Three M8 x 1 proximity switches, each 30 mm long and 12 g, must stand beside the column of a drilling head and be adjustable along its axis.

- Datum: the column's side face is x = 0, with x outward. The lower of two M4 tapped holes is y = z = 0; the upper is at z = 34.
- Switch axes: parallel to y, at x = 13 and z = -39.65, -20.15 and 75.35.
- Sensing faces: at y = 26, looking toward +y. The switches reach back to y = -4.
- Adjustment: about 3 mm either way along z, each switch by itself.
- Room: at y = 10 to 12, leads run at x = 24 and beyond; a cover closes the space at y = -23.
- Vibration from drilling, and now and then some coolant mist.
- 1,500 a year.

One angled strip holds all three switches, so a single part sets their line. It is 1.9 mm DC01, laser cut, bent once and zinc plated. A block with bores would hold them as well, but would need milling for the same slots.

The foot lies on the column with two 4.5 mm holes. The other leg stands out 23 mm at y = 12, so it grips the switches near the middle of their length, with a nut on each side.

Each switch has an upright slot, 8.3 mm wide with 6 mm between its end centres. That gives the 3 mm of adjustment either way. The two lower switches can't both take all of it toward each other: their axes would be 13.5 mm apart, and their nuts, 15 mm across corners, need 15 mm to turn freely. Together they can close up by 4.5 mm; either one alone has its full 3 mm. Between the two lower slots, 5.2 mm of sheet remain.

The strip is 148 mm high, from z = -56 to 92, which leaves sheet beyond the outer slots.

CAD program (CadQuery, mm):

```python
"""Switch strip.

x and y run from the drilling spindle's axis and z from the strip's lower edge, so the brief's datum lies at (45, -15, 56); the axes point the same ways.
Heights whose names end in _Z are the drilling head's; STRIP_Z, the strip's lower edge, is taken off them. Only FLAG_Z runs from the bracket's lower face.
"""

import cadquery as cq

STROKE = 95
LIMIT_TRIP = 0.5
CLEARANCE = {2: 2.4, 4: 4.5, 5: 5.5, 6: 6.6, 8: 9, 10: 11}  # holes for screws, by thread
BODY_HALF = 45
QUILL_Z = 168
TAIL_SEAT_L = 24
BRACKET_T = 19.3  # thickness of the bracket that moves with the drill and carries the steel flag, which trips the switches
BRACKET_Z = QUILL_Z + TAIL_SEAT_L - BRACKET_T
STRIP_T, STRIP_Z, STRIP_H, STRIP_Y, STRIP_FOOT_Y, STRIP_RIGHT = 1.9, 156, 148, -3, -22, 68
STRIP_SCREW_Y, STRIP_SCREW_Z, STRIP_SLOT_L, STRIP_SLOT_W = -15, (212, 246), 6, 8.3
FLAG_H = 19
SWITCH_X = 58
FLAG_Z = (BRACKET_T - FLAG_H) / 2
SWITCH_Z = [BRACKET_Z + FLAG_Z + z for z in (-LIMIT_TRIP, FLAG_H, FLAG_H + STROKE + LIMIT_TRIP)]  # rear limit, home, forward limit: where the flag's edges trip them

STRIP_PATH = [(STRIP_RIGHT, STRIP_Y), (BODY_HALF, STRIP_Y), (BODY_HALF, STRIP_FOOT_Y)]
STRIP_INNER = [
    (BODY_HALF + STRIP_T, STRIP_FOOT_Y),
    (BODY_HALF + STRIP_T, STRIP_Y - STRIP_T),
    (STRIP_RIGHT, STRIP_Y - STRIP_T),
]

strip = (
    cq.Workplane("XY")
    .polyline(STRIP_PATH + STRIP_INNER)
    .close()
    .extrude(STRIP_H)
    .edges(cq.selectors.NearestToPointSelector((*STRIP_PATH[1], STRIP_H / 2)))
    .fillet(2 * STRIP_T)
    .edges(cq.selectors.NearestToPointSelector((*STRIP_INNER[1], STRIP_H / 2)))
    .fillet(STRIP_T)
)

switch_slots = (
    cq.Workplane("XZ", origin=(0, STRIP_Y, 0))
    .pushPoints([(SWITCH_X, z - STRIP_Z) for z in SWITCH_Z])
    .slot2D(STRIP_SLOT_L + STRIP_SLOT_W, STRIP_SLOT_W, 90)
    .extrude(STRIP_T)
)

screw_holes = (
    cq.Workplane("YZ", origin=(BODY_HALF, 0, 0))
    .pushPoints([(STRIP_SCREW_Y, z - STRIP_Z) for z in STRIP_SCREW_Z])
    .circle(CLEARANCE[4] / 2)
    .extrude(STRIP_T)
)

result = strip.cut(switch_slots).cut(screw_holes)
```
